Please design the shaft of a servo motor that runs at 3000 rpm. All positions are from the flange's face, positive toward the driven machine.

- Output end: 19 mm, up to z = 40, for a DIN 6885 key 6 × 6 × 30 and an M5 end screw.
- Lip seal for 20 mm: −2.2 to 2.8.
- Bearings: 6004 from −5 to −17, 6202 from −62 to −73.
- Rotor sheets: −19.5 to −51.5, bore 25.06, with a tab 3.1 wide that reaches in to radius 11.4. They go on from the front.
- An end plate 2 mm thick, bore 22.96, on each side of the sheets.
- Encoder disc: bore 8, from −76 to −87, with a flat 3.35 from the axis and an M3 screw.

Peak torque is 6.8 N m. The output end takes 180 N sideways at z = 20 and 110 N axially, either way. We make 3,000 a year.

Strength doesn't decide much here. The peak torque gives 9 MPa even on the 15.5 mm left under the keyway, and 180 N × 31 mm bends the front journal with 7 MPa. Plain C45 is enough, turned from bar. The seal needs a hard track, so I harden that zone and grind the shaft between centres. In a plain threaded hole a centre would bear only on the edge of the first turn, so both ends have a 60° countersink as its seat, 8 mm wide at the M5 and 5 mm at the M3. Below them 9.9 mm of the M5 thread and 5.8 mm of the M3 remain.

The diameters rise to 25 mm under the sheets and fall again, so everything goes on from its own end. Both end plates are pressed on to 23 mm seats and stop on the shoulders of the 25. The journals are 0.01 mm over the bearings' bores. The rear bearing sits between a shoulder and a circlip in a 14.3 mm groove.

The slot for the tabs is 3.2 mm wide with its floor at radius 11.2. It runs on through the front plate's seat, because the tabs reach 0.1 mm below that surface. The stub is 7.98 mm with a flat at 3.3.

The part in CadQuery (millimetres):

```python
"""Shaft."""

import math
import cadquery as cq


def slope(angle):
    return math.tan(math.radians(angle))


PITCH = {2: 0.4, 2.5: 0.45, 3: 0.5, 4: 0.7, 5: 0.8, 16: 1.5}
FLANGE_T = 8.5
WAVE_H = 2
WAVE_Z = -3
FRONT_BEARING, REAR_BEARING = (20, 42, 12), (15, 35, 11)  # 6004 and 6202: bore, outside, width
FRONT_BEARING_Z, REAR_BEARING_Z = WAVE_Z - WAVE_H, -62  # their front faces
SEAT_PLAY, JOURNAL_GRIP = 0.02, 0.01  # bores H7, journals k5
FRAME_Z = -FLANGE_T
FRAME_L = 9.5
SHEET = 0.5
SHEETS = 64
END_SHEETS = 3
CORE_L = SHEET * SHEETS
CORE_Z = FRAME_Z - FRAME_L - END_SHEETS * SHEET
ROTOR_SEAT_D = 25
TABWAY_W = 3.2
TABWAY_AT = 11.2
PLATE_T = 2
PLATE_SEAT_D = 23
SHAFT_D, SHAFT_L, SHAFT_SHOULDER_Z, SHAFT_CHAMFER, CENTRE_THREAD, CENTRE_DEPTH = 19, 40, 5, 0.8, 5, 12.5
KEY_W, KEY_L, KEY_DEPTH, KEY_Z, KEY_GRIP = 6, 30, 3.5, 21.5, 0.02  # keyway P9
STUB_D, STUB_Z, STUB_END_Z, STUB_DEPTH = 8, -76, -87, 7.5
STUB_FLAT, STUB_FLAT_L = 3.3, 10  # drives the encoder's disc
CENTRE_SEAT_D, STUB_SEAT_D = 8, 5  # countersinks at the M5 and the M3, for grinding between centres
PLATE_SEAT_END_Z = CORE_Z - CORE_L - PLATE_T - 0.5
CLIP_Z = REAR_BEARING_Z - REAR_BEARING[2]
SHAFT_GROOVE = (14.3, 1.1)
SHAFT_STEPS = [  # diameter, from, to
    (SHAFT_D, SHAFT_L, SHAFT_SHOULDER_Z),
    (FRONT_BEARING[0] + JOURNAL_GRIP, SHAFT_SHOULDER_Z, FRONT_BEARING_Z - FRONT_BEARING[2]),
    (PLATE_SEAT_D, FRONT_BEARING_Z - FRONT_BEARING[2], CORE_Z),
    (ROTOR_SEAT_D, CORE_Z, CORE_Z - CORE_L),  # each balancing plate stops on one of its shoulders
    (PLATE_SEAT_D, CORE_Z - CORE_L, PLATE_SEAT_END_Z),
    (SHAFT_D, PLATE_SEAT_END_Z, REAR_BEARING_Z),
    (REAR_BEARING[0] + JOURNAL_GRIP, REAR_BEARING_Z, STUB_Z),
    (STUB_D - SEAT_PLAY, STUB_Z, STUB_END_Z),
]
STEP_CHAMFER, TABWAY_END_Z = 0.3, CORE_Z - CORE_L - TABWAY_W / 2


def turned(*points):
    """A ring or disc about z from its half section: (radius, z)."""
    return cq.Workplane("XZ").polyline(points).close().revolve(360, (0, 0, 0), (0, 1, 0))


def drill_depth(size, depth):
    """The tap drill runs a pitch and a half past the thread."""
    return depth + 1.5 * PITCH[size]


def tapped(size, depth):
    """A blind thread below z = 0, with the tap drill's hole and point."""
    core, deep = (size - PITCH[size]) / 2, drill_depth(size, depth)
    return turned((0, 0), (size / 2, 0), (size / 2, -depth), (core, -depth), (core, -deep), (0, -deep - core * slope(31)))


def centre_seat(d):
    """A 60° countersink below z = 0; its point lies inside the threaded hole."""
    return turned((0, 0), (d / 2, 0), (0, -d / 2 * slope(60)))


def shaft_profile():
    """(radius, z) from the drive end to the stub; each step is chamfered at the end that a part is pushed over."""
    points = []
    for k, (d, front, rear) in enumerate(SHAFT_STEPS):
        c, r = SHAFT_CHAMFER if k == 0 else STEP_CHAMFER, d / 2
        if front >= CORE_Z:
            points += [(r - c, front), (r, front - c), (r, rear)]
        else:
            points += [(r, front), (r, rear + c), (r - c, rear)]
    return points


groove = turned(
    (SHAFT_GROOVE[0] / 2, CLIP_Z),
    (10, CLIP_Z),
    (10, CLIP_Z - SHAFT_GROOVE[1]),
    (SHAFT_GROOVE[0] / 2, CLIP_Z - SHAFT_GROOVE[1]),
)
keyway = (
    cq.Workplane(cq.Plane((0, SHAFT_D / 2 - KEY_DEPTH, KEY_Z), (0, 0, 1), (0, 1, 0)))
    .slot2D(KEY_L, KEY_W - KEY_GRIP)
    .extrude(KEY_W)
)
tabway = (  # for the laminations' tabs, open to the front
    cq.Workplane(cq.Plane((0, TABWAY_AT, TABWAY_END_Z), (0, 0, 1), (0, 1, 0)))
    .center((CORE_L + 10) / 2, 0)
    .slot2D(CORE_L + 10, TABWAY_W)
    .extrude(KEY_W)
)
stub_flat = (
    cq.Workplane("XY", origin=(0, STUB_FLAT, STUB_END_Z))
    .box(STUB_D, STUB_D, STUB_FLAT_L, centered=(True, False, False))
)

shaft = (
    turned((0, SHAFT_L), *shaft_profile(), (0, STUB_END_Z))
    .cut(groove)
    .cut(keyway)
    .cut(tabway)
    .cut(stub_flat)
    .cut(tapped(CENTRE_THREAD, CENTRE_DEPTH).translate((0, 0, SHAFT_L)))
    .cut(tapped(3, STUB_DEPTH).rotate((0, 0, 0), (1, 0, 0), 180).translate((0, 0, STUB_END_Z)))
    .cut(centre_seat(CENTRE_SEAT_D).translate((0, 0, SHAFT_L)))
    .cut(centre_seat(STUB_SEAT_D).rotate((0, 0, 0), (1, 0, 0), 180).translate((0, 0, STUB_END_Z)))
)

result = shaft
```
